In a nail nipper, each handle drives its jaw through a tongue in a fork, and this part is the hinge between them. Taking the middle of the joint as datum, the fork's outer faces lie at ±4 mm and its inner faces at ±1.5 mm. The tongue between them is 2.9 mm thick. All bores are 3 mm, and the fork's are countersunk at 45° to 3.8 mm at both outer faces. A full grip puts 1,500 N across the joint, which swings about 22° each stroke. The part must stay in for the life of the tool, through washing and steam at 134 °C, and leave nothing sharp for a glove to catch. At two per tool, the need is 40,000 a year.

A joint that is never opened can be closed for good, so this is a rivet: headed at one end and peened into the other countersink at assembly. Stainless 304 wire is soft enough to peen. It needs no hardening, and so keeps its resistance to rust.

The shank is ground to 2.97 mm, which leaves 0.03 mm in the bores. It is cut by two shear planes, so 1,500 N / (2 × 6.9 mm²) = 108 MPa, which cold-worked wire bears easily.

Both ends fill the 3.8 mm countersinks, which hold the rivet endways without a tall head. Each finishes in a smooth dome only 0.25 mm high, so that gloves slide over it.

CAD program (CadQuery, mm):

```python
"""Side rivet."""

import math

import cadquery as cq

HALF = 4  # from the middle of the joint to each outer face of the fork
RUN = 0.03  # off each pivot's shaft
RIVET_D, RIVET_HEAD, DOME = 3, 3.8, 0.25
d = RIVET_D
head = RIVET_HEAD
half = HALF
dome = DOME

r = (d - RUN) / 2
neck = half - head / 2 + r  # where the 45 degree cone meets the shaft
top = half + dome

# a point midway along the dome's arc, whose centre is on the axis
dome_r = ((head / 2) ** 2 + dome**2) / (2 * dome)
mid_x = head / 4
mid_z = top - dome_r + math.sqrt(dome_r**2 - mid_x**2)

pin = (
    cq.Workplane("XZ")
    .moveTo(0, -top)
    .threePointArc((mid_x, -mid_z), (head / 2, -half))
    .lineTo(r, -neck)
    .lineTo(r, neck)
    .lineTo(head / 2, half)
    .threePointArc((mid_x, mid_z), (0, top))
    .close()
    .revolve(360, (0, 0, 0), (0, 1, 0))
)

result = pin
```
